A 12 kg robotic mower parks on this base plate, which lies on the lawn all year, must not shift, and will be stepped on. Measure from the ground under the mower's driven axle. The driven wheels are 208 mm across and 48 wide, with inner faces 151 to each side. The front casters are 84 across and 30 wide, centred 97 to each side, with their axle 335 ahead. All tyres must stand 8 above ground. The charging contacts ahead allow 5 mm of overrun and 4 mm of sideways error. The mower's side guards pass 31 above ground. A tower stands on the plate 14 above ground, from 547 to 660 ahead and up to 161 to each side. Its four 4.2 mm thread-forming screws come down at 572 ahead, 60 to each side, and at 622 ahead, 140 to each side. We need 60,000 a year.

The plate has to place the mower within a few millimetres and stay flat under a foot. Moulded PP suits a broad, thin piece that lies in wet soil. It is 822 x 528 mm, a 3 mm skin over a grid of ribs, with cross ribs every 64 mm under most of it. Eight 9 mm holes take ground screws.

A wedge between the casters is 79 to each side, against their inner faces at 82, so it steers them to within 3 mm. Its shoulders, 22 high, meet the casters after about 4 mm of overrun, before the contacts run out of travel. Flared rails outside the casters are 27 high and pass under the guards with 4 mm to spare. Under the driven wheels the skin drops to 6 mm, and cleats rise from it to 8, so that the lugs have edges to grip. Four bosses take the tower's screws, and a 7 mm cove leads up to its foot.

The model, in FreeCAD:

```python
"""Dock plate."""

import math
import FreeCAD as App
import Part
from FreeCAD import Vector


def tan(degrees):
    return math.tan(math.radians(degrees))


def both(points):
    """Each place and its mirror image across the middle plane."""
    return [(p[0], s * p[1], *p[2:]) for p in points for s in (SIDES if p[1] else (1,))]


def whole(half):
    """A symmetric outline from the corners of its +y half."""
    return [*half, *((p[0], -p[1], *p[2:]) for p in reversed(half) if p[1])]


def oblong(x0, x1, y0, y1, r=0):
    return [(x0, y0, r), (x1, y0, r), (x1, y1, r), (x0, y1, r)]


SIDES = (-1, 1)
WALL = 3
GROUND = 8  # top of the dock plate, on which the mower stands
PILOT = 3.4
BOSS = 8.4
PLATE = whole([(-676, 110, 200), (-628, 206, 60), (-500, 264, 70), (50, 264, 200), (146, 232, 26)])
PLATE_TOP = [(-700, 14), (-540, 14, 200), (-455, GROUND, 200), (-130, GROUND, 200), (-75, GROUND - 2, 200), (100, GROUND - 2, 200), (160, 4)]
PLATE_BEVEL_Y = 232
GROUND_SCREWS = both([(-555, 222, 14), (-250, 192, GROUND), (90, 192, GROUND - 2), (-105, 70, GROUND - 1)])
RAIL = [(-449, 166), (-246, 164, 20), (-202, 211), (-188, 201), (-238, 146, 34), (-449, 148)]
RAIL_TOP = 27
CHOCK_TOP, WEDGE_HALF = 22, 79
CHOCK = whole([(-456, 102, 8), (-368.5, 102, 8), (-368.5, WEDGE_HALF, 2), (-320, WEDGE_HALF, 60), (-170, 25, 20)])  # its wedge steers the casters to within 3 of the middle
GRIP_ROWS, GRIPS, GRIP_PITCH, GRIP_LAST = ((132, 168), (178, 214)), 10, 21, 132
COVE_R = 7  # the plate sweeps up to the tower
TOWER_FEET = both([(-622, 140), (-572, 60)])
TOWER_Z = 14
TOWER_SEAM = [(-641, TOWER_Z), (-578, 247, 40), (-352, 303)]
TOWER_THROAT = [(-358, 279), (-528, 219, 32), (-547, TOWER_Z)]
HOOD_X, HOOD_HALF, TOWER_TAPER, TOWER_LEAN = -357, 72, 0.29, 0.02


def outline_edges(corners, inset=0, z=0):
    """Lines and arcs round corners (x, y) or (x, y, radius), moved inward by inset."""
    points = [Vector(c[0], c[1], z) for c in corners]
    hand = math.copysign(1, sum(a.x * b.y - a.y * b.x for a, b in zip(points, points[1:] + points[:1])))
    runs = []
    for k, p in enumerate(points):
        u, v = (p - points[k - 1]).normalize(), (points[(k + 1) % len(points)] - p).normalize()
        turn = math.atan2(u.cross(v).z, u.dot(v))
        p = p + Vector(-u.y - v.y, u.x + v.x, 0) * (hand * inset / (1 + u.dot(v)))
        if len(corners[k]) > 2 and corners[k][2]:
            r = max(corners[k][2] - inset * hand * math.copysign(1, turn), 0.3)
            reach = r * math.tan(abs(turn) / 2)
            runs.append([p - u * reach, p + (v - u).normalize() * (r / math.cos(turn / 2) - r), p + v * reach])
        else:
            runs.append([p])
    edges = []
    for run, following in zip(runs, runs[1:] + runs[:1]):
        if len(run) > 1:
            edges.append(Part.Arc(*run).toShape())
        if (run[-1] - following[0]).Length > 1e-6:
            edges.append(Part.LineSegment(run[-1], following[0]).toShape())
    return edges


def outline(corners, inset=0, z=0):
    return Part.Wire(outline_edges(corners, inset, z))


def polygon(points):
    return [Part.LineSegment(Vector(*a), Vector(*b)).toShape() for a, b in zip(points, points[1:] + points[:1])]


def between(rings):
    """A solid with straight walls from ring to ring; the rings are lists of edges that match one by one."""
    faces = [Part.Face(Part.Wire(rings[0])), Part.Face(Part.Wire(rings[-1]))]
    for lower, upper in zip(rings, rings[1:]):
        for a, b in zip(lower, upper):
            if isinstance(a.Curve, Part.Line):
                a0, a1 = [v.Point for v in a.Vertexes]
                b0, b1 = [v.Point for v in b.Vertexes]
                faces.append(Part.Face(Part.makePolygon([a0, a1, b1, b0, a0])))
            else:
                faces.append(Part.makeLoft([Part.Wire([a]), Part.Wire([b])], False, True).Faces[0])
    return Part.makeSolid(Part.Shell(faces))


def stack(corners, levels):
    """A solid on one outline, through levels (z, inset)."""
    return between([outline_edges(corners, inset, z) for z, inset in levels])


def slab(corners, z0, z1, draft=0, inset=0):
    """An outline raised from z0 to z1; it narrows on the way by the draft."""
    if not draft:
        return Part.Face(outline(corners, inset, z0)).extrude(Vector(0, 0, z1 - z0))
    return stack(corners, [(z0, inset), (z1, inset + abs(z1 - z0) * tan(draft))])


def across(corners, y0, y1):
    """A side profile (x, z) run from y0 to y1."""
    return slab(corners, -y0, -y1).rotated(Vector(0, 0, 0), Vector(1, 0, 0), 90)


def peg(x, y, d, z0, z1, draft=0.7):
    """A round boss or core pin, d across at z0, that narrows down to z1; its seam faces the middle plane."""
    cone = Part.makeCone(d / 2 - (z0 - z1) * tan(draft), d / 2, z0 - z1, Vector(x, y, z1))
    return cone.rotated(Vector(x, y, 0), Vector(0, 0, 1), -math.copysign(90, y))


def pair(solid):
    return [solid, solid.mirror(Vector(0, 0, 0), Vector(0, 1, 0))]


def plate_body(depth=0):
    low = -1 if depth else 0
    body = slab(PLATE, low, 16, 2, depth)
    body = body.common(across([*((x, z - depth, *r) for x, z, *r in PLATE_TOP), (160, -5), (-700, -5)], -300, 300))
    bevel = between([polygon([(x, PLATE_BEVEL_Y - 30, z + 2.6 - depth), (x, 270, z - 3.2 - depth), (x, 270, 30), (x, PLATE_BEVEL_Y - 30, 30)]) for x, z in ((-640, 17), (-460, GROUND), (160, GROUND - 0.5))])
    body = body.cut(pair(bevel))
    rail = slab(RAIL, 2, RAIL_TOP - depth, 8, depth * 0.9 - 0.6)
    rail = rail.common(across([(-458 + depth, 0), (-180 - depth, 0), (-200 - depth, 30), (-428 + depth, 30)], 100, 260))
    return body.multiFuse([*pair(rail), slab(CHOCK, 2, CHOCK_TOP - depth, 8, depth - 1)])


def cove():
    back, front, top = TOWER_SEAM[0][0], TOWER_THROAT[-1][0] + 0.6, TOWER_Z + COVE_R + 0.5
    foot = whole([(back - 20, tower_half(back - 20, TOWER_Z)), (front, tower_half(front, TOWER_Z), 7)])
    ledge_z = TOWER_Z + 0.1
    rim = slab(foot, TOWER_Z - 1, ledge_z, inset=-COVE_R - 2).fuse(slab(foot, TOWER_Z, top, 1, -1.7))
    ledge = [f for f in rim.Faces if f.BoundBox.ZLength < 0.01 and abs(f.BoundBox.ZMin - ledge_z) < 0.01][0]
    inner = min(ledge.Wires, key=lambda w: w.BoundBox.DiagonalLength)
    rim = rim.makeFillet(COVE_R, inner.Edges)
    return rim.cut([slab(foot, TOWER_Z - 1, top, -1, -0.3), slab(oblong(back - 40, back, -200, 200), TOWER_Z - 1, top, -1)])


def tower_half(x, z):
    return HOOD_HALF + TOWER_TAPER * (HOOD_X - x) + TOWER_LEAN * (290 - z)


ribs = [slab(oblong(x - 1.35, x + 1.35, -270, 270), RAIL_TOP, 0, 0.8) for x in (*(x for x, _ in TOWER_FEET[::2]), *range(-536, 120, 64))]
ribs += [slab(oblong(-700, 160, y - 1.35, y + 1.35), RAIL_TOP, 0, 0.8) for y in (-180, -90, -30, 30, 90, 180)]
seats = [peg(x, y, 26, 15, 0, 2) for x, y, _ in GROUND_SCREWS] + [peg(x, y, BOSS + 0.6, TOWER_Z, 0.5) for x, y in TOWER_FEET]
grips = []
for x in (GRIP_LAST - k * GRIP_PITCH for k in range(GRIPS)):
    for y0, y1 in GRIP_ROWS:
        y0 = GROUND_SCREWS[5][1] + 12 if abs(x - GROUND_SCREWS[5][0]) < 12 and y0 < GROUND_SCREWS[5][1] < y1 else y0
        grips.append(slab(oblong(x - 2.8, x + 2.8, y0, y1, 2.4), 4.2, GROUND - (x > 100), 16))

plate = plate_body().cut(plate_body(WALL).cut(ribs + seats))
plate = plate.multiFuse([cove(), *(half for grip in grips for half in pair(grip))])
holes = []
for x, y, _ in GROUND_SCREWS:
    holes += [peg(x, y, 20.6, 15, 2.6, 2), Part.makeCylinder(9 / 2, 4, Vector(x, y, -1))]
for x, y in TOWER_FEET:
    holes.append(peg(x, y, PILOT, TOWER_Z, TOWER_Z - 11.5, 0.6))
plate = plate.cut(holes)

result = plate.removeSplitter()
Part.show(result)
```
